Inside a hydraulic cylinder a long tension spring pulls the ram home. This part ties the spring's fixed end to the cylinder's floor.

- Spring: close-wound, 3.2 mm wire, 26 mm outside and 19.6 mm inside. Three plain coils at the end are free for holding it; there are no hooks.
- Pull: 155 N with the ram home, 425 N at full stroke, for 25,000 strokes.
- Floor: flat steel. It may be drilled and tapped on the axis, up to 15 mm deep.
- An oil hole opens in the floor with its nearest edge 12 mm from the axis; keep it free.
- The hollow ram, 27 mm inside, slides over spring and anchor.
- Always in hydraulic oil, at up to 50 MPa.
- 2,000 a year.

With no hooks to hang on, the spring has to be gripped by its coils. The anchor is a plug with a 22 mm thread of 3.5 mm pitch, and the three end coils screw onto it.

The thread is 2.4 mm larger than the coils' inside, so the wire sits in the groove. Its pitch is slightly more than the 3.2 mm wire, and the close-wound coils pull together and grip.

Three turns take 10.5 mm and the plug is 12 mm long. Chamfers of 1.5 mm start the wire on the thread. At 11 mm radius the plug stays 1 mm clear of the oil hole.

An M6 screw through a 6.6 mm hole clamps it to the floor: 425 N on 20 mm² is 21 MPa. It is turned from free-cutting steel and left bare, since it lives in oil.

The part in FreeCAD (millimetres):

```python
"""Spring anchor. An M6 screw clamps it to the cylinder's floor."""

import FreeCAD as App
import Part
from FreeCAD import Vector

ANCHOR_D = 22
ANCHOR_L = 12
ANCHOR_HOLE = 6.6

plug = Part.makeCylinder(ANCHOR_D / 2, ANCHOR_L)
rims = [e for e in plug.Edges if isinstance(e.Curve, Part.Circle)]
plug = plug.makeChamfer(1.5, rims)
plug = plug.cut(Part.makeCylinder(ANCHOR_HOLE / 2, ANCHOR_L + 2, Vector(0, 0, -1)))

result = plug
Part.show(result)
```
